Three live copper bars and their insulators are stacked on a 2.5 mm steel pan and drawn together by seven M8 bolts in a row, 114.3 mm apart. Between the bolts the stack must not spread when a short circuit drives the bars apart. Design the piece that spreads the bolts' pull; one lies behind the pan and one on the front of the stack.

- Fault load: 25 N per mm of length, outward.
- The front insulator presses through a thin sheet along two ribs, 4 mm wide, 14 mm either side of the bolts' line and 768 mm long.
- The bolts have domed heads of 20 mm and square necks, 8 mm across and 5 mm long, at the rear. They are tightened from the front only.
- Free depth: 12.5 mm behind the pan, 17 mm in front of the stack.
- Yearly need: 4,000, two in each board.

Between bolts the clamp is a beam. The fault bends it with about 25 x 114.3² / 12 = 27,000 N mm. A flat strip 44 x 2 mm, weakened by a bolt hole, would see some 1,150 MPa and fold. With its edges turned up to a channel 12 mm high, the same 2 mm sheet sees about 190 MPa. Twelve millimetres also just fits the 12.5 mm behind the pan.

The channel is 44 mm wide, which leaves 36 mm flat between the bends. Both ribs, 32 mm over their outer edges, therefore bear on flat metal.

The seven holes are 8.5 mm squares. At the rear they hold the bolts' necks, so one spanner at the front is enough; at the front they simply let the threads through. That allows one piece for both places. It is laser cut and folded from galvanised sheet, which needs no coating afterwards.

The part in FreeCAD (millimetres):

```python
"""Stack clamp."""

import FreeCAD as App
import Part
from FreeCAD import Vector

SHEET = 2
POLE = 38.1
BOLTS, BOLT_PITCH, BOLT_HOLE = 7, 3 * POLE, 8.5
CLAMP_W, CLAMP_H, CLAMP_L = 44, 12, 740


def rounded_bar(width, z, r):
    """Bar along Y with its underside at z and its two long bottom edges rounded."""
    bar = Part.makeBox(width, CLAMP_L, CLAMP_H, Vector(-width / 2, -CLAMP_L / 2, z))
    edges = [e for e in bar.Edges
             if abs(e.CenterOfMass.z - z) < 1e-6 and abs(e.Length - CLAMP_L) < 1e-6]
    return bar.makeFillet(r, edges)


clamp = rounded_bar(CLAMP_W, 0, 2 * SHEET).cut(rounded_bar(CLAMP_W - 2 * SHEET, SHEET, SHEET))

holes = []
for i in range(BOLTS):
    y = (i - (BOLTS - 1) / 2) * BOLT_PITCH
    holes.append(Part.makeBox(BOLT_HOLE, BOLT_HOLE, SHEET,
                              Vector(-BOLT_HOLE / 2, y - BOLT_HOLE / 2, 0)))
clamp = clamp.cut(holes).removeSplitter()

result = clamp
Part.show(result)
```
